Behind a servo motor's rear bearing, a circuit board reads a turning disc across a gap of about 1 mm. This part holds the board at its distance and on centre. Sizes in mm, z back from the seat in the bearing bracket, angles anticlockwise from the right as seen from behind.

- Bracket: round recess 39 across and 1 deep, with M2 threads at radius 17, at 90, 215 and 325 degrees.
- Board: 41 across, 1 thick, front face at z 9.4. It has 2.2 holes over the threads and two 1.4 locating holes at radius 18.2, at 115 and 305 degrees.
- Disc: 26 across, turning at z 6.4 to 7.4. Keep everything inside radius 14 free.
- It runs at up to about 95 °C, and the gap must hold there.
- It must not rock on its seat.
- 100,000 a year.

The gap has to hold at 95 °C, so the plastic must stay stiff and keep its size there. PPS with 40% glass does, and moulding gives pegs, feet and screw columns in one piece.

The body is a ring with a 2 mm wall, 9.4 mm high. Its foot is 38.9 mm across and centres in the 39 mm recess. Three arches, 5 mm high, are cut from the lower edge, so the ring stands on three feet and cannot rock. Above them it stays closed and ties the feet together.

A column surrounds each screw, which clamps board, carrier and bracket in one line without bending the board. The columns reach in to a radius of 14.65 mm, 1.65 mm clear of the disc.

Two pegs, 1.3 mm at the root and tapered, enter the board's 1.4 mm holes and stand no higher than the board. Walls lean by 1 degree for the mould.

The part in CadQuery (millimetres):

```python
"""Encoder carrier."""

from math import cos, radians, sin, tan
import cadquery as cq

DRAFT = 1
CLEAR = {2: 2.2, 2.5: 2.7, 3: 3.2}  # ISO 273 clearance holes, fine series
CARRIER_Z, CARRIER_D, CARRIER_WALL, CARRIER_ARCH, CARRIER_PLAY = 52.7, 39, 2, 5, 0.1
CARRIER_AT = 17
CARRIER_ANGLES = (90, 215, 325)
PEG_AT, PEG_ANGLES, PEG_D = 18.2, (115, 305), 1.4
BOARD_Z = 62.1
BOARD_T = 1


def polar(radius, angle):
    return radius * cos(radians(angle)), radius * sin(radians(angle))


CARRIER_HOLES = [polar(CARRIER_AT, angle) for angle in CARRIER_ANGLES]
PEGS = [polar(PEG_AT, angle) for angle in PEG_ANGLES]


def carrier_arches(reach=10):
    """The three openings between the carrier's legs."""
    top = 10 - CARRIER_ARCH / tan(radians(80))
    arch = (
        cq.Workplane("YZ", origin=(12, 0, 0))
        .polyline([(-10, 0), (10, 0), (top, CARRIER_ARCH), (-top, CARRIER_ARCH)])
        .close()
        .extrude(reach)
    )
    arches = cq.Workplane()
    for leg, following in zip(CARRIER_ANGLES, (*CARRIER_ANGLES[1:], CARRIER_ANGLES[0] + 360)):
        arches = arches.add(arch.rotate((0, 0, 0), (0, 0, 1), (leg + following) / 2))
    return arches.combine()


height, rim = BOARD_Z - CARRIER_Z, (CARRIER_D - CARRIER_PLAY) / 2
lean = height * tan(radians(DRAFT))

bosses = cq.Workplane("XY").pushPoints(CARRIER_HOLES).circle(2.35).extrude(height, taper=DRAFT)
holes = cq.Workplane("XY").pushPoints(CARRIER_HOLES).circle(CLEAR[2] / 2 + 0.1).extrude(height, taper=0.6)
pegs = (
    cq.Workplane("XY", origin=(0, 0, height))
    .pushPoints(PEGS)
    .circle((PEG_D - CARRIER_PLAY) / 2)
    .extrude(BOARD_T, taper=5)
)

carrier = (
    cq.Workplane("XZ")
    .polyline([
        (rim, 0),
        (rim - lean, height),
        (rim - lean - CARRIER_WALL, height),
        (rim - 2 * lean - CARRIER_WALL, 0),
    ])
    .close()
    .revolve(360, (0, 0, 0), (0, 1, 0))
    .cut(carrier_arches())
    .union(bosses)
    .cut(holes)
    .union(pegs)
)

result = carrier
```
